This is the cutting edge that frees the rectum of a pig carcass. It turns at 1,500 rpm, clockwise seen from behind, and is pushed in along its axis.

It goes on a holder with a male M48 x 1.5 thread that ends 12 mm in front of a 56 mm collar. The edge must lie 112 mm in front of that collar. A blind 8 mm hole in the holder, 50 mm behind the collar's face, takes a bar that holds it still. A still mandrel, 30 mm thick, runs through the middle and sticks out beyond the edge; leave at least 10 mm all round it for tissue. The cut may be 65 mm wide at most. A flat blade passes 34 mm above the axis.

Peak torque is 5.4 N m, always in the cutting direction. It is sprayed after every carcass, touches meat, and must come off by hand tool without catching tissue in any opening. 20 a year, one per machine.

The edge has to last and must not rust, so the knife is 420 stainless, turned from tube, hardened, and ground outside.

It is 56 mm outside, flush with the collar, and 52 inside. That leaves 11 mm round the mandrel and 6 mm under the passing blade. A 2 mm wall parts the tissue with little wedging. The bevel is on the outside only, 7 mm long at 16°, so the bore stays straight and the core slides in. After hardening, the bevel is ground right down to the bore, until no flat is left: even one 0.1 mm wide would be too blunt to cut cleanly. Behind the edge 100 mm of the bore is free.

The thread takes up the first 12 mm, where the wall is 4 mm thick. Its hand lets the cutting torque tighten it. To undo it there are two holes for a hook spanner, 5 mm wide and 2.5 deep. They are blind, so tissue can't get through, and they lie in the thick wall.

CAD program (FreeCAD, mm):

```python
"""Knife. A tube, bevelled outside to its edge. Cutting screws it tighter; a hook spanner takes it off.
Its axis is z; the holder's collar ends at z = 362, and the edge lies at z = 474."""

import FreeCAD as App
import Part
from FreeCAD import Vector

Z = Vector(0, 0, 1)
KNIFE_D = 56
KNIFE_BORE = 52
KNIFE_X = (362, 474)
KNIFE_THREAD = 48
KNIFE_SEAT = 12
KNIFE_TOMMY_X, KNIFE_TOMMY_D, KNIFE_TOMMY_DEPTH = KNIFE_X[0] + KNIFE_SEAT / 2, 5, 2.5  # blind, in the thick wall round the thread


def spin(profile):
    """Revolves a profile of (radius, height) about the z axis."""
    points = [Vector(radius, 0, height) for radius, height in profile]
    face = Part.Face(Part.makePolygon(points + points[:1]))
    return face.revolve(Vector(0, 0, 0), Z, 360)


(x0, x1), r, inside = KNIFE_X, KNIFE_D / 2, KNIFE_BORE / 2

# The bevel is ground after hardening, right down to the bore, so that no flat is left at the edge
part = spin([(KNIFE_THREAD / 2, x0), (r, x0), (r, x1 - 7), (inside, x1), (inside, x0 + KNIFE_SEAT), (KNIFE_THREAD / 2, x0 + KNIFE_SEAT)])

# Each hole's cutter runs 1 mm out past the surface
hole = Part.makeCylinder(KNIFE_TOMMY_D / 2, KNIFE_TOMMY_DEPTH + 1, Vector(r - KNIFE_TOMMY_DEPTH, 0, KNIFE_TOMMY_X), Vector(1, 0, 0))
for angle in (0, 180):
    part = part.cut(hole.rotated(Vector(0, 0, 0), Z, angle))

result = part
Part.show(result)
```
